- Front plate of a fan wheel: it guides air from a fixed nozzle into six blades and ties their front edges together.
- Datum: the plane of the blades' front flanges, z = 0, inlet at +z.
- Nozzle: end 211 mm across at z = 28.8. Lap it by about 2 mm and stay at least 2.5 mm clear all round.
- Each blade takes three 4 mm rivets, at radii of 129.4, 139.7 and 149.8 mm and angles of 71.5°, 81° and 90°; repeat every 60°.
- Blade tips end at 156.5 mm radius. Nothing may pass 175 mm.
- It must line up with the back plate while being riveted.
- Small spring clips for balancing need a hold near the rim.
- 2,000 rpm; each blade pulls about 150 N on this plate.

Air has to turn from axial to radial without breaking away, so the neck flows into the flat plate on a 22 mm radius. The neck is 220 mm inside, 4.5 mm clear of the nozzle, and rises to z = 30.8 to lap it by 2 mm.

The plate is drawn from 1.5 mm 5052-H32, light enough that its own rotation hardly loads it: 2,680 × 33.3² = 3 MPa in the rim. Holes are pierced after forming, so drawing can't shift them.

The large radius begins at 132 mm, outside the innermost rivets at 129.4 mm. Small flat seats are coined there so that the rivet heads sit square.

At 159 mm radius the rim turns up into an 8.2 mm lip. It stiffens the plate and gives the balance clips their hold. Two 5.5 mm jig holes align the shroud with the back plate for riveting.

CAD program (build123d, mm):

```python
"""Shroud."""

from math import cos, radians, sin
from build123d import *

BASE = (Align.CENTER, Align.CENTER, Align.MIN)
WHEEL_R, NECK_R, DEPTH, OUTLET = 159, 110, 119.5, 70
PLATE_T, LIP, LIP_BEND, NECK_BEND = 1.52, 8.2, 3.1, 22
BACK_Z = 18.7
SHROUD_Z = BACK_Z + OUTLET
JIG_D = 5.5
JIG_ANGLES = (71.5, 311.5)
JIG_SHROUD_R = 145.5
BLADES = 6
CONE_AT = (-60.5, 13.7)
CONE_TURN = 50
FRONT_ROW, FRONT_RIVETS = 149, (-3, 6.5, 16)
RIVET_HOLE = 4.2


def polar(r, angle, z=0):
    return Vector(r * cos(radians(angle)), r * sin(radians(angle)), z)


def outline(*corners):
    """A face through corners (u, v), or (u, v, radius) where they are rounded."""
    with BuildSketch() as sketch:
        with BuildLine():
            Polyline([c[:2] for c in corners], close=True)
        make_face()
        for u, v, radius in (c for c in corners if len(c) == 3):
            fillet(sketch.vertices().sort_by_distance((u, v, 0))[0], radius)
    return sketch.sketch


def turned(*corners, start=0, span=360):
    """The outline through corners (r, z), revolved about Z."""
    with BuildPart() as body:
        with BuildSketch(Plane.XZ):
            add(outline(*corners))
        revolve(axis=Axis.Z, revolution_arc=span)
    return body.part.rotate(Axis.Z, start)


BLADE_PLACES = [Rot(Z=360 / BLADES * k) * Pos(CONE_AT) * Rot(Z=CONE_TURN) for k in range(BLADES)]


def on_blades(row, angles):
    """Where a row of holes of every blade lies on the wheel."""
    return [(place * Pos(polar(row, a))).position for place in BLADE_PLACES for a in angles]


pierced = True

t, top = PLATE_T, DEPTH - SHROUD_Z
with BuildPart() as shroud:
    add(turned((WHEEL_R, LIP), (WHEEL_R, 0, LIP_BEND + t), (NECK_R, 0, NECK_BEND), (NECK_R, top),
               (NECK_R + t, top), (NECK_R + t, t, NECK_BEND - t), (WHEEL_R - t, t, LIP_BEND), (WHEEL_R - t, LIP)))
    with Locations(on_blades(FRONT_ROW, FRONT_RIVETS[:1])):  # coined flat seats for the rivets at the neck
        with Locations((0, 0, 0.02)):
            Cone(4.4, 6.4, t - 0.1, align=BASE)
        with Locations((0, 0, t - 0.02)):
            Cone(3.9, 5.9, t, align=BASE, mode=Mode.SUBTRACT)
    if pierced:
        with Locations(on_blades(FRONT_ROW, FRONT_RIVETS)):
            Hole(RIVET_HOLE / 2)
        with Locations([polar(JIG_SHROUD_R, a) for a in JIG_ANGLES]):
            Hole(JIG_D / 2)

result = shroud.part
```
